On a wrist trainer's moving hand board, something must keep the heel of the hand down, and the user fastens it with one hand. From a datum on the board's centre line, 3 mm ahead of the hinge pin, the board has a slot at (16.5, ±42.3) on each side. Each is 31 mm long and 2.6 mm wide and is turned 42° to follow the board's edge. Between slot and edge runs a strip 7.7 mm wide. The board lies on a carrier; the two are 8 mm thick together, and the slots pass through both. The top of the wrist comes about 40 mm above the board. A patch of hook tape, 25 mm wide and about 64 mm long, is available. A tug can put 60 N on either side, and the yearly need is 5,000.

I use one straight loop tape, 25 mm wide and 1.5 mm thick, hot-cut from the roll. It passes a 2.6 mm slot singly, and 60 N on its section is 1.6 MPa.

One end wraps the right-hand strip and is sewn back onto the tape, so the strap can't get lost. From there it crosses the wrist, goes down the left slot, round that strip and back over the top. This return halves the pull on the closure: 30 N on about 60 x 25 mm of hook tape is 0.02 MPa in shear. The user only pulls one way and presses down. The slots stand askew to the wrist, so the tape takes oblique folds above them and needs no shaped cut. The last 22 mm flares away from the board as a tail to grip.

The part in CadQuery (millimetres):

```python
"""Wrist strap, as worn. The origin lies 45 below the board's top, under the datum; x points to the fingers and z up."""

from math import acos, asin, atan2, copysign, cos, degrees, radians, sin, tan
import cadquery as cq

HEEL_X, HEEL_HALF = -8.1, 32.3
FLANK = (50, 84.5, 250)
EDGE_ANGLE = degrees(atan2(FLANK[1] - HEEL_HALF, FLANK[0] - HEEL_X))
BOARD_Z = 45
BOARD_T = 2
CARRIER_H = 6
CARRIER_TOP = BOARD_Z - BOARD_T
CARRIER_Z = CARRIER_TOP - CARRIER_H
TAPE_W = 25
CLOTH_T = 1.5
HOOK_T = 0.6
LAYER_GAP = 0.05
WRIST_X, WRIST_CROWN, WRIST_R, WRIST_SLOPE, WRIST_LEAN = 4.5, 91, 37, 43, -1
TAIL_KINK_Z, TAIL_FLARE, TAIL_L = 34, 25, 22
WRIST_SLOT_REACH = 9
WRIST_LAP = 25


def rotate(vector, axis, angle):
    """The vector turned about a unit axis through the origin."""
    a = radians(angle)
    return vector * cos(a) + axis.cross(vector) * sin(a) + axis * (axis.dot(vector) * (1 - cos(a)))


def advance(frame, length, angle=0, r=0, skew=0):
    """The frame (x along the tape, z out of its face) after one leg."""
    at = frame.origin + frame.xDir * length
    crease = frame.yDir * cos(radians(skew)) + frame.xDir * sin(radians(skew))
    arm, spin = frame.zDir * (r if angle > 0 else -r), crease * -1
    at = at + arm - rotate(arm, spin, angle) + crease * (r * radians(abs(angle)) * tan(radians(skew)))
    return cq.Plane(at, rotate(frame.xDir, spin, angle), rotate(frame.zDir, spin, angle))


def follow(frame, legs):
    for leg in legs:
        frame = advance(frame, *leg)
    return frame


def fold_into(frame, point, normal, r):
    """The leg that takes the tape on into the plane through point."""
    normal = normal.normalized()
    angle = acos(frame.zDir.dot(normal))
    crease = frame.zDir.cross(normal).normalized()
    skew = asin(crease.dot(frame.xDir) * (1 if crease.dot(frame.yDir) > 0 else -1))
    reach = (point - frame.origin).dot(normal) / frame.xDir.dot(normal)
    return reach - r * tan(angle / 2) / cos(skew), degrees(angle) * (-1 if frame.xDir.dot(normal) > 0 else 1), r, degrees(skew)


def tape_edge(frame, skew, width, side):
    return frame.origin + (frame.yDir + frame.xDir * tan(radians(skew))) * (side * width / 2)


def ribbon(frame, legs, width, thick):
    """A straight tape whose folds may run askew."""
    def section(f, skew):
        return cq.Wire.makePolygon(
            [tape_edge(f, skew, width, s) + f.zDir * (h * thick / 2) for s, h in ((1, 1), (1, -1), (-1, -1), (-1, 1))],
            close=True,
        )

    pieces = []
    before = 0
    for length, angle, r, skew in legs:
        ahead, steps = advance(frame, length), max(8, round(abs(angle) / 12))
        near, far = (tan(radians(a)) * width / 2 for a in (before, skew))
        pieces.append(
            cq.Workplane(frame)
            .workplane(offset=-thick / 2)
            .polyline([(near, width / 2), (-near, -width / 2), (length - far, -width / 2), (length + far, width / 2)])
            .close()
            .extrude(thick)
        )
        if angle and skew:
            fold = cq.Solid.makeLoft([section(advance(ahead, 0, angle * k / steps, r, skew), skew) for k in range(steps + 1)])
            pieces.append(cq.Workplane(obj=fold))
        elif angle:
            side = 1 if angle > 0 else -1
            pieces.append(
                cq.Workplane(cq.Plane(ahead.origin, ahead.yDir, ahead.xDir))
                .rect(width, thick)
                .revolve(abs(angle), (0, side * r), (-side, side * r))
            )
        frame, before = advance(frame, length, angle, r, skew), skew

    tape = pieces[0]
    for piece in pieces[1:]:
        tape = tape.union(piece)
    return tape


FOLD = 1.5 * CLOTH_T
LAYER = CLOTH_T + LAYER_GAP
ON_CLOTH = (CLOTH_T + HOOK_T) / 2
WRIST_AT = cq.Location((WRIST_X, 0, WRIST_CROWN - WRIST_R), (0, 1, 0), WRIST_LEAN)
TAB_DEEP = ON_CLOTH + LAYER_GAP
END_DEEP = TAB_DEEP + ON_CLOTH
INNER_DEEP = END_DEEP + LAYER


def beside_board(side, reach):
    """The upright plane that lies reach outside the board's flank: a point, and its outward normal."""
    out = cq.Vector(-sin(radians(EDGE_ANGLE)), side * cos(radians(EDGE_ANGLE)), 0)
    return cq.Vector(HEEL_X, side * HEEL_HALF, 0) + out * reach, out


def round_strip(frame, side, there, deep, face):
    """From the tape's way down: a square turn under the carrier, up again at there outside the flank, and onto the wrist's slope, deep under the outermost layer.
    face is 1 if the tape's own normal points away from the wrist on that slope."""
    point, out = beside_board(side, there)
    across = (point - frame.origin).dot(frame.zDir)
    corner = max(tape_edge(frame, 0, TAPE_W, s).z for s in (1, -1))
    turn = copysign(90, across)
    legs = [((CARRIER_Z - 0.1 - corner) / frame.xDir.z + CLOTH_T / 2 - FOLD, turn, FOLD, 0), (abs(across) - 2 * FOLD, turn, FOLD, 0)]
    slope = cq.Plane(WRIST_AT * cq.Location((0, 0, 0), (1, 0, 0), -side * WRIST_SLOPE))
    legs.append(fold_into(follow(frame, legs), slope.origin + slope.zDir * (WRIST_R - deep), slope.zDir * face, FOLD))
    return legs, follow(frame, legs)


def wrist_legs():
    """From the free tail to the sewn end."""
    to_arch = lambda frame: (cq.Vector(WRIST_AT.toTuple()[0]) - frame.origin).dot(frame.xDir)
    edge = CLOTH_T / 2 + 0.1
    crown = cq.Plane(WRIST_AT * cq.Location((0, 0, WRIST_R), (0, 0, 1), -90))
    tail = [(0, -WRIST_SLOPE, WRIST_R, 0)]
    point, out = beside_board(-1, edge + 2 * LAYER)
    for flare, r in ((0, FOLD + LAYER), (TAIL_FLARE, 10)):
        tail.append(fold_into(follow(crown, tail), point + cq.Vector(0, 0, TAIL_KINK_Z), out + cq.Vector(0, 0, tan(radians(flare))), r))
    tip = advance(follow(crown, tail), TAIL_L)
    start = cq.Plane(tip.origin, tip.xDir * -1, tip.zDir)
    legs = [(TAIL_L, *tail[2][1:]), (tail[2][0], *tail[1][1:]), (tail[1][0], -2 * WRIST_SLOPE, WRIST_R, 0)]
    legs.append(fold_into(follow(start, legs), *beside_board(1, edge), FOLD))
    turn, slope = round_strip(follow(start, legs), 1, -WRIST_SLOT_REACH, INNER_DEEP, -1)
    legs += [*turn, (to_arch(slope), 2 * WRIST_SLOPE, WRIST_R - INNER_DEEP, 0)]
    point, out = beside_board(-1, -WRIST_SLOT_REACH)
    legs.append(fold_into(follow(start, legs), point, out * -1, FOLD))
    turn, slope = round_strip(follow(start, legs), -1, edge, END_DEEP, 1)
    return start, [*legs, *turn, (to_arch(slope), -WRIST_SLOPE - WRIST_LAP, WRIST_R - END_DEEP, 0), (2, 0, 0, 0)]


result = ribbon(*wrist_legs(), TAPE_W, CLOTH_T)
```
